For the rear end of a servo motor, over its encoder:
- Closes a round cast housing. Datum: the housing's end face and axis.
- The face is 92.7 mm round, with three screw ribs about 8.3 mm wide that end 57 mm from the axis. M3 threads, 8 mm deep, lie on a 106 mm circle at 50°, 170° and 290°.
- A 1.5 mm O-ring, 88.5 mm at its middle, lies in a groove 1.15 mm deep in that face.
- IP65: dust and water jets. Oil splash.
- It comes off whenever the encoder's plug has to be reached.
- Nothing may stand more than 30 mm behind the face.
- 2,000 a year.

The groove is already in the housing, so the lid needs only a flat underside, and a flat blank needs no tool. I laser cut it from 5052-H32 sheet, 3.04 mm thick, then drill, countersink and paint it.

The outline follows the round face and its three ribs, so the lid overhangs nowhere. It reaches 1.1 mm beyond the O-ring's groove. The ring is squeezed by 0.35 mm, 23% of its cord, when the lid lies metal to metal. The screws are 92 mm apart, and the sheet has to press the ring between them, which rules out a thin cover.

Countersinks 6.7 mm wide take M3 heads flush. They go 1.7 mm deep and leave 1.4 mm of plain hole under them. The screws lie outside the O-ring, so they need no seals of their own.

The part in CadQuery (millimetres):

```python
"""End lid."""

import math
import cadquery as cq

CLEAR = {2.5: 2.9, 3: 3.4, 4: 4.5, 5: 5.5, 6: 6.6}  # ISO 273 medium clearance holes
SUNK_HEAD = 2.24  # ISO 10642 head, in screw diameters
COVER_D = 94
COVER_L = 37.5
RIB_CIRCLE = 106
RIB_W = 9
RIB_START = 50
END_LID_T = 3.04
DRAFT = 1


def polar(radius, angle):
    return radius * math.cos(math.radians(angle)), radius * math.sin(math.radians(angle))


def circle_of(diameter, count, start=0):
    return [polar(diameter / 2, start + 360 * k / count) for k in range(count)]


RIBS = circle_of(RIB_CIRCLE, 3, RIB_START)


def ribbed_round(diameter, rib, height):
    """The encoder housing's outline with its screw ribs."""

    def in_corner(edge):
        c = edge.Center()
        return abs(math.hypot(c.x, c.y) - diameter / 2) < 0.01 and min(abs(c.x), abs(c.y)) > 1

    return (
        cq.Workplane("XY")
        .circle(diameter / 2)
        .extrude(height)
        .polarArray(RIB_CIRCLE / 2 - RIB_W / 2, RIB_START, 360, len(RIBS))
        .slot2D(RIB_W + rib, rib)
        .extrude(height)
        .edges("|Z")
        .filter(in_corner)
        .fillet(2)
    )


def lean(height, draft=DRAFT):
    return height * math.tan(math.radians(draft))


lid = (
    ribbed_round(COVER_D - 2 * lean(COVER_L), RIB_W - lean(COVER_L), END_LID_T)
    .faces(">Z")
    .workplane(origin=(0, 0, END_LID_T))
    .pushPoints(RIBS)
    .cskHole(CLEAR[3], SUNK_HEAD * 3, 90)
)

result = lid
```
